- Ends the opening of an instrument's hood at 80°, before its gas spring reaches its own end.
- It joins two parallel pins, each 6 mm across: one on the frame, one on the hood.
- Datum: the hood's pin. The frame's pin lies 89.3 mm away with the hood shut and 163.3 mm away at 80°. The distance grows all the way, and the hood must move freely in between.
- Between the hood's bracket and the frame there is a gap of 3 mm for it. With the hood shut, about 100 mm is free beyond the frame's pin.
- Load: 390 N of pull at the stop, when someone pushes the open hood further.
- Opened by hand, indoors, wiped with detergent.
- 200 a year.

The pins draw apart by 74 mm, so a rigid bar needs a hole at one pin and a slot at the other. The slot's far end is the stop: the frame's pin meets it at 163.3 mm. At the near end the slot runs 2 mm further than the shut position needs, so the link never holds the hood off its seat.

Hole and slot are 6.3 mm wide for the 6 mm pins. The strip is 2 mm thick, which leaves 1 mm of the gap for free movement.

At 14 mm wide, 3.85 mm of metal stands on each side of the slot. Under 390 N these two strips carry 390 / 15.4 = 25 MPa, and the pin presses on the slot's end with 33 MPa. Beyond that end 5.85 mm remains.

Stainless steel 304 needs no paint, which would wear off at the pins. The whole shape is flat, about 180 mm long, and laser cut in one pass.

The model, in CadQuery:

```python
"""Check link. Its eye lies at the origin; the far end of its slot meets the frame's pin when the hood is open."""

import math
import cadquery as cq

HEIGHT = 680
SEAM_X, SEAM_GAP = 341.5, 1.5
HINGE_X = SEAM_X + SEAM_GAP / 2
HINGE_Z = HEIGHT - 3
HOOD_OPENS = 80
STAY_FOOT = (330, 532)
LINK_EYE = (354, 618)
LINK_T = 2


def swung(point, angle):
    x, z, a = point[0] - HINGE_X, point[1] - HINGE_Z, math.radians(angle)
    return HINGE_X + x * math.cos(a) - z * math.sin(a), HINGE_Z + x * math.sin(a) + z * math.cos(a)


LINK_SHUT, LINK_OPEN = (math.dist(STAY_FOOT, swung(LINK_EYE, a)) for a in (0, HOOD_OPENS))

pin, slot = 6, 6.3
near, far = LINK_SHUT - 2, LINK_OPEN + pin / 2 - slot / 2

link = (
    cq.Workplane("XY", origin=(-8, 0, 0))
    .box(8 + far + 9, 2 * 7, LINK_T, centered=(False, True, False))
    .edges("|Z")
    .fillet(6)
    .faces(">Z")
    .workplane(origin=(0, 0, 0))
    .hole(slot)
    .moveTo((near + far) / 2, 0)
    .slot2D(far - near + slot, slot)
    .cutThruAll()
)

result = link
```
